This light deck closes a reception robot's chassis and carries its electronics. Datum: midway between the drive wheels, on the deck's underside; -y is forward, sizes in mm.

Ten posts with M6 ends meet it from below at (±98, -64), (±98, 56), (±64, 204), (±181, 46) and (±155, -46). The first four also hold a column's foot on top. A cover hangs on 2.9 screws at (±160, 183), (±200, -85) and (±50, -85); its three sprue stubs, at (0, -86) and (±172, 172), need 6 mm holes. Springs push up at (±181, 0), up to 141 N each, round M4 buffers. Wheels 140 across and 44 wide turn at x ±220, axles 73 below, rising 10. The hem's inside stands 256 out at the sides and rear, 273 in front, and needs backing.

On top: a computer (M3, 166 x 80, centred on y -155), a board (M3, two rows of three, 77 x 114 pitch, centred on y 139) and a 50 W resistor at (142, 95) that needs cooling (M3, at (131.3, 75.15) and (152.7, 114.85)). Cables pass at (±104, 138). 600 a year.

The deck has to be light, carry two springs and cool a resistor. We take 3.04 mm aluminium 5052-H32, laser cut, tapped in a jig and anodised. It weighs about 1.6 kg, where steel of that gauge would weigh 4.8, and it spreads the resistor's heat.

The outline follows the skirt's inside with a gap of 1 mm, so a kick at the hem lands on the deck's edge before the skirt bends far. Each spring pushes between two posts about 96 mm apart, so the thin sheet has a short span. The column's load goes through the foot's four screws into the posts.

The wheels rise to 7 mm above the underside, so each gets an opening of 52 x 90 mm: 4 mm clear on each side of the tyre. Two 32 mm holes take grommets for the cables. The computer and the resistor screw into M3 threads in the sheet; the board's six holes of 4.2 mm take clinched standoffs.

The part in FreeCAD (millimetres):

```python
"""Deck."""

import math
import FreeCAD as App
import Part
from FreeCAD import Vector

SHEET = 3.04
CLEAR = {3: 3.4, 4: 4.5, 5: 5.5, 6: 6.6}  # clearance holes
STANDOFF_D = 4.2
DECK_GAP = 1  # the deck's edge backs the skirt's hem
FOOT_POSTS = [(s * 98, y) for s in (1, -1) for y in (-64, 56)]
DECK_POSTS = [(s * x, y) for x, y in ((64, 204), (181, 46), (155, -46)) for s in (1, -1)]  # under the power board, and before and behind each spring
WHEEL_W = 44
TRACK = 440
CARRIER_X = 181
BUMP_STUD = (4, 10)
COMPUTER_Y = -155
COMPUTER_HOLES = (166, 80)
POWER_BOARD = (164, 124)
POWER_Y = 139
BOARD_EDGE = 5
BRAKE_AT = (142, 95)
BRAKE_FEET = (10.7, 19.85)
DECK_PORTS, PORT_D = [(s * 104, 138) for s in (1, -1)], 32
SLOT_BACK = -96
WHEEL_ARCH = (WHEEL_W + 8, 90, 10)  # in the deck and the cover's flange
COVER_SCREWS = [(s * x, y) for s in (1, -1) for x, y in ((160, 183), (200, -85), (50, -85))]
COVER_GATES, GATE_RELIEF = [(0, SLOT_BACK + 10), (172, 172), (-172, 172)], 6  # holes in the deck clear the sprues' stubs
SKIRT_HALF, SKIRT_REAR, SKIRT_FRONT = 256.355, 256.363, 273.2  # the skirt's inside at the deck's top: two half ellipses
SIDES = (1, -1)


def sin(degrees):
    return math.sin(math.radians(degrees))


def cos(degrees):
    return math.cos(math.radians(degrees))


def pin(x, y, d, length):
    """A round post up from the deck's underside."""
    return Part.makeCylinder(d / 2, length, Vector(x, y, 0))


def grid(across, along, x=0, y=0):
    return [(x + i * across / 2, y + k * along / 2) for i in SIDES for k in SIDES]


def circle(d, count, first=0):
    return [(d / 2 * cos(first + 360 * k / count), d / 2 * sin(first + 360 * k / count)) for k in range(count)]


def oblong(across, along, radius, x=0, y=0):
    """A block with round upright edges, centred on x, y."""
    block = Part.makeBox(across, along, SHEET, Vector(x - across / 2, y - along / 2, 0))
    upright = [e for e in block.Edges if e.BoundBox.ZLength > SHEET / 2]
    return block.makeFillet(radius, upright)


def sized(points, d):
    return [(x, y, d) for x, y in points]


POSTS, SPRINGS = FOOT_POSTS + DECK_POSTS, [(s * CARRIER_X, 0) for s in SIDES]
BRAKE_SCREWS = [(BRAKE_AT[0] + s * BRAKE_FEET[0], BRAKE_AT[1] + s * BRAKE_FEET[1]) for s in SIDES]


def board_holes(size, x=0, y=0):
    return grid(size[0] - 2 * BOARD_EDGE, size[1] - 2 * BOARD_EDGE, x, y)


POWER_HOLES = board_holes(POWER_BOARD) + [(0, s * (POWER_BOARD[1] / 2 - BOARD_EDGE)) for s in SIDES]
POWER_POSTS = [(x, POWER_Y + y) for x, y in POWER_HOLES]


def deck():
    hem = []
    for x, y in circle(2, 16):
        reach = 1 / math.hypot(x / SKIRT_HALF, y / (SKIRT_REAR if y > 0 else SKIRT_FRONT))
        hem.append(Vector(x, y, 0) * (reach - DECK_GAP))
    outline = Part.Wire([Part.Arc(hem[k], hem[k + 1], hem[(k + 2) % 16]).toShape() for k in range(0, 16, 2)])
    holes = sized(POSTS, CLEAR[6]) + sized(COVER_SCREWS, CLEAR[3]) + sized(DECK_PORTS, PORT_D) + sized(POWER_POSTS, STANDOFF_D)
    holes += sized(COVER_GATES, GATE_RELIEF)
    arches = [oblong(*WHEEL_ARCH, s * TRACK / 2) for s in SIDES]
    taps = sized(grid(*COMPUTER_HOLES, 0, COMPUTER_Y) + BRAKE_SCREWS, 3) + sized(SPRINGS, BUMP_STUD[0])
    sheet = Part.Face(outline).extrude(Vector(0, 0, SHEET))
    return sheet.cut([pin(x, y, d, SHEET) for x, y, d in holes + taps] + arches)


result = deck()
Part.show(result)
```
